- In a robot wrist, this piece carries the cross shaft that drives the last axis, and is also the journal for the wrist's second pivot bearing.
- Datum: wrist centre, y outward along the pivot.
- Wrist housing: 36 mm bore, seat face at y = 31, four M3 threads on a 44.5 mm circle, in a recess 53 mm across that ends at y = 37.5.
- The forearm's inner face begins at y = 39 and turns relative to the wrist. Its bearing, 25 x 37 x 7, lies from y = 39 to 46.
- The cross shaft is 8 mm in diameter and runs in two 8 x 16 x 5 bearings. Its shoulder is at y = 21.5. A belt pulley's boss, 10.5 mm across, begins at y = 48.5 and its flange at 49.5.
- Shaft and first bearing enter from inside, the second bearing from outside.
- Pivot bearing load: up to 300 N.
- 60 a year.

Four bearing and pilot diameters must share one axis, so this is a turned piece, in 6061-T6, with only the screw holes made on the mill.

From inside outward there is a 35.96 mm pilot, a 52 mm flange, a 28 mm neck and a journal of 25.01 mm onto which the pivot bearing's inner ring is pressed. The flange is 3.5 mm thick. With 3 mm screw heads it ends at y = 37.5, so 1.5 mm remains to the turning forearm.

Each end has a 16.03 mm seat, 5 mm deep, in which the small bearing's outer ring is bonded. The 13.5 mm bore between them leaves a shoulder for both rings and clears the shaft. The seats are as far apart as the length of 27 mm allows, which steadies the gear.

300 N at 11.5 mm from the seat face bends the journal section with under 3 MPa.

The part in build123d (millimetres):

```python
"""Gear cartridge. The origin is the wrist centre, and z here is the brief's y."""

import math
from typing import NamedTuple
from build123d import *

Z = Vector(0, 0, 1)
CUT = Mode.SUBTRACT
PITCH = {3: 0.5, 4: 0.7, 5: 0.8, 6: 1, 8: 1.25, 10: 1.5, 12: 1.75, 25: 1.5, 9.728: 0.907}
CORE = {3: 2.5, 4: 3.3, 5: 4.2, 6: 5, 8: 6.8, 10: 8.5, 12: 10.2, 25: 23.5, 9.728: 8.8}
CLEAR = {3: 3.4, 4: 4.5, 5: 5.5, 6: 6.6, 8: 9, 10: 11}
LEAD_IN = 0.5
DRILL_POINT = 140
PLAY = 0.04
SMALL_NIP = 0.01
SMALL_BOND = 0.03


def ring(count, circle, first=0):
    """Points evenly spaced on a bolt circle."""
    return polar(circle / 2, *(first + 360 * k / count for k in range(count)))


def polar(radius, *angles):
    return [(radius * math.cos(math.radians(a)), radius * math.sin(math.radians(a))) for a in angles]


PRONG_Y = (39, 46)
J5_BEARING = (25, 37, 7)
CARTRIDGE_D = (36, 52)
CARTRIDGE_Y = (21.5, 31, 34.5, 48.5)
CARTRIDGE_SCREWS = ring(4, 44.5, 45)
CROSS_BEARING = (8, 16, 5)
ZERO_D = 3


class Hole(NamedTuple):
    """kind: drill, tap, ream, pocket (milled), or seat (bored, with a lead-in). The depth of a blind tap is that of its thread."""
    at: Vector
    along: Vector
    d: float
    depth: float
    kind: str = "drill"
    blind: bool = False

    @property
    def core(self):
        """The drill that goes first."""
        return {"tap": CORE.get(self.d), "ream": round(self.d - (0.2 if self.d > ZERO_D else 0.1), 1)}.get(self.kind, self.d)

    @property
    def drilled(self):
        """How deep the drill's full diameter goes."""
        return self.depth + self.blind * {"tap": 3 * PITCH.get(self.d, 0), "ream": 1.5}.get(self.kind, 0)


class Round(NamedTuple):
    """A turned shape: steps (diameter, from z, to z) outside and inside; every sharp edge is chamfered."""
    outside: list
    inside: list = []
    edge: float = LEAD_IN


def on_z(z, points):
    return [Vector(u, v, z) for u, v in points]


def holes(places, along, d, depth, kind="drill", blind=False):
    return [Hole(at, along, d, depth, kind, blind) for at in places]


def facing(at, z, x=None):
    return Plane(at, x_dir=x, z_dir=z).location


def spun(points):
    """A solid of revolution about z from (radius, z) points."""
    return Solid.revolve(Face(Wire.make_polygon([(r, 0, z) for r, z in points])), 360, Axis.Z)


def cutter(hole):
    r, depth = hole.d / 2, hole.depth
    points = [(0, 0), (r + LEAD_IN, 0), (r, LEAD_IN), (r, depth)] if hole.kind == "seat" else [(0, 0), (r, 0), (r, depth)]
    if hole.blind:
        r = hole.core / 2
        points += [(r, depth), (r, hole.drilled)] * (hole.kind != "drill")
        depth = hole.drilled + r / math.tan(math.radians(DRILL_POINT / 2))
    return facing(hole.at, hole.along) * spun([*points, (0, depth)])


def drill(pattern):
    add([cutter(hole) for hole in pattern], mode=CUT)


def stepped(steps, edge, way):
    """The (radius, z) line along turned steps, with its chamfers; way is 1 outside and -1 inside."""
    points = []
    for k, (d, z0, z1) in enumerate(steps):
        r = d / 2
        for z, beside, turn in ((z0, k - 1, 1), (z1, k + 1, -1)):
            rise = way * (d - steps[beside][0]) / 2 if 0 <= beside < len(steps) else 9
            size = min(edge, rise / 2, (z1 - z0) / 3) if rise > 0 and d else 0
            points += [(r - way * size, z), (r, z + turn * size)][::turn] if size else [(r, z)]
    return points


def turned(shape):
    """Revolves a Round into the part that is being built."""
    inside = shape.inside or [(0, shape.outside[0][1], shape.outside[-1][2])]
    with BuildSketch(Plane.XZ) as half:
        Polygon(*stepped(shape.outside, shape.edge, 1), *stepped(inside, shape.edge, -1)[::-1], align=None)
    revolve(half.sketch, Axis.Z)


_start, _flange, _heads, _end = CARTRIDGE_Y
CARTRIDGE = Round([(CARTRIDGE_D[0] - PLAY, _start, _flange), (CARTRIDGE_D[1], _flange, _heads), (J5_BEARING[0] + 3, _heads, PRONG_Y[0]), (J5_BEARING[0] + SMALL_NIP, PRONG_Y[0], _end)],
                  [(CROSS_BEARING[1] + SMALL_BOND, _start, _start + CROSS_BEARING[2]), (13.5, _start + CROSS_BEARING[2], _end - CROSS_BEARING[2]), (CROSS_BEARING[1] + SMALL_BOND, _end - CROSS_BEARING[2], _end)], 0.3)
CARTRIDGE_HOLES = holes(on_z(_heads, CARTRIDGE_SCREWS), -Z, CLEAR[3], _heads - _flange)

with BuildPart() as cartridge:
    turned(CARTRIDGE)
    drill(CARTRIDGE_HOLES)

result = cartridge.part
```
